Three film capacitors stand side by side in a pulse generator and must stay put when it is carried and knocked at 5 g. Together they measure 120 wide, 95 deep and 105 high, and weigh 1.44 kg, so they pull upward with up to 71 N. A tray already stops them fore and aft; your piece holds them down and sideways.

Datum is the middle of the stack's foot. M4 threads lie in the deck at x ±73, y ±9, and the surface round them is level with the datum. A foam pad, 8 mm thick when free, goes on top of the stack and should be squeezed to about 5.5.

The terminals stand on top at y ±38, with 9 mm washers, at up to 3.3 kV; a bar 14 wide joins the row at y 38. Your part will be earthed, so keep at least 12 mm from them all in air. We build 1,000 instruments a year, with one of these in each.

The load is small but the span is wide, and the terminals limit the width. A bridge of 1.5 mm galvanised steel, laser cut and bent four times, does it without tooling.

At 36 wide it passes between the two rows of terminals and stays 38 − 4.5 − 18 = 15.5 from the washers and 38 − 7 − 18 = 13 from the bar. Taken as a beam on its legs, the top sees 71 × 123.5 / 8 / (36 × 1.5² / 6) = 81 MPa in a 5 g knock, which mild steel carries.

The underside lies 110.5 above the datum, so the pad is squeezed from 8 to 5.5. It takes up the differences in height between three capacitors. The legs stand 1 mm clear of the stack on each side, to let the strap drop over it and still stop it sideways.

Each foot reaches 18 beyond the leg's middle and has two 4.8 holes for M4 screws, driven from above.

CAD program (build123d, mm):

```python
"""Capacitor strap."""

from build123d import *

SHEET = 1.5
BEND_R = 1.5
CAP_H = 105
CAP_WIDTHS = (20, 36, 64)
STACK_W = sum(CAP_WIDTHS)
STRAP_W = 36
STRAP_FOOT = 18
PAD_GAP = 5.5
STRAP_HOLES = [(x * (STACK_W / 2 + 13), y) for x in (-1, 1) for y in (-9, 9)]


def folded(line):
    with BuildSketch() as s:
        with BuildLine():
            FilletPolyline(*line, radius=BEND_R + SHEET / 2)
        trace(line_width=SHEET)
    return s.sketch


STRAP_X, STRAP_Z = STACK_W / 2 + 1 + SHEET / 2, CAP_H + PAD_GAP + SHEET / 2
STRAP_LINE = [(-STRAP_X - STRAP_FOOT, SHEET / 2), (-STRAP_X, SHEET / 2), (-STRAP_X, STRAP_Z), (STRAP_X, STRAP_Z), (STRAP_X, SHEET / 2), (STRAP_X + STRAP_FOOT, SHEET / 2)]


def holes(*groups):
    """Round holes, given as (diameter, places)."""
    with BuildSketch() as s:
        for d, places in groups:
            with Locations(*places):
                Circle(d / 2)
    return s.sketch


with BuildPart() as p:
    extrude(Plane.XZ * folded(STRAP_LINE), STRAP_W / 2, both=True)
    extrude(holes((4.8, STRAP_HOLES)), SHEET, mode=Mode.SUBTRACT)

result = p.part
```
